Parents have to change broken propellers on a palm-sized quadcopter. Pulling on the blades bends the motor's shaft, so put a small hand tool in the box.

Take the foot of the propeller's hub as z = 0. The hub is 3.0 mm across there, on a 1.0 mm shaft. Below it is a gap of 1.0 mm, then the motor's bearing boss, 2.8 across, and at z = -1.5 the flat end of the motor, 8.5 across. Three blades pass 4.9 mm above the hub's foot, 120 degrees apart. A tool can rise between two of them, and there it may be up to 10 mm wide. A guard ring stands round the propeller, 33 mm from the shaft. At the craft's outer corner its rim is about level with the hub's foot; towards the craft's middle it rises to about 15 mm above it. The hub grips the shaft over 2.5 mm, so it must be lifted further than that. Allow 30 N.

The tool lives in a drawer and is used by hand, without instructions if possible. Smooth edges, please: it is packed with a toy. 50,000 a year.

The gap of 1.0 mm decides the material. A plastic fork that thin would bend under 30 N, so I stamp the key from 0.91 mm DC01 steel. It is then tumbled to take off the burrs, and nickel plated against rust.

The fork has a slot 2 mm wide. It passes the shaft easily, and its two tines reach 0.5 mm under the hub on each side. The handle leaves the fork at 45 degrees and comes up between two blades, for which its 8.5 mm width is narrow enough.

Pressing the handle down tips the fork about its bend. The shaft sits about 3 mm from there and the hub's far edge 4.5. The guard ring ends the swing, 30 mm out from the bend. At the craft's outer corner its rim is 1.5 mm above the motor's end, which stops the handle 3 degrees short of level: a swing of 42 degrees lifts that edge 4.5 × sin 42° = 3.0 mm, past the 2.5 mm grip. Towards the craft's middle the rim is 16.5 mm above the motor's end and stops the handle after about 16 degrees, and 4.5 × sin 16° = 1.2 mm doesn't free the hub. So the propeller is first turned until a gap between two blades faces the outer corner, and the key goes in there. Nothing on the key tells a parent this, so the wish to do without instructions isn't met: a small picture in the leaflet should show it. At the bend, 30 N × 4.5 mm on a section of 8.5 × 0.91²/6 = 1.17 mm³ gives 115 MPa, which soft steel bears.

The handle is 43 mm long, so a light push is enough. Its round end has a 5 mm eye.

The part in build123d (millimetres):

```python
"""Propeller key, drawn with its handle flat: the origin is the middle of the eye, on the underside, and the fork slopes up at the +x end. In use the fork lies level under the hub and the handle slopes up."""

import math
from build123d import *

KEY_L, KEY_T, KEY_HEAD, KEY_TIP, KEY_HOLE = 43, 0.91, 11, 8.5, 5
FORK_L, FORK_SLOT, FORK_ANGLE, FORK_BEND_R = 6.5, 2, 45, 1.5


def key_outline():
    """The flat blank along +x, from the middle of the eye to the line where the bend begins and on to the fork's tips."""
    bend = math.radians(FORK_ANGLE) * (FORK_BEND_R + 0.43 * KEY_T)
    return KEY_L - KEY_HEAD / 2, bend, KEY_L - KEY_HEAD / 2 + bend + FORK_L


start = key_outline()[0]
with BuildPart() as key:
    with BuildSketch():
        Circle(KEY_HEAD / 2)
        Polygon((0, KEY_HEAD / 2), (0, -KEY_HEAD / 2), (start - 2, -KEY_TIP / 2), (start, -KEY_TIP / 2), (start, KEY_TIP / 2), (start - 2, KEY_TIP / 2), align=None)
        Circle(KEY_HOLE / 2, mode=Mode.SUBTRACT)
    extrude(amount=KEY_T)
    hinge = Axis((start, 0, KEY_T + FORK_BEND_R), (0, -1, 0))
    revolve(key.faces().sort_by(Axis.X)[-1], hinge, FORK_ANGLE)
    with BuildSketch() as fork:
        Rectangle(FORK_L, KEY_TIP, align=(Align.MIN, Align.CENTER))
        fillet(fork.vertices().group_by(Axis.X)[-1], 1.5)
        with Locations((FORK_L, 0)):
            SlotOverall(2 * (FORK_L - 2), FORK_SLOT, mode=Mode.SUBTRACT)
    add(extrude(amount=KEY_T, mode=Mode.PRIVATE).moved(Pos(start, 0)).rotate(hinge, FORK_ANGLE))

result = key.part
```
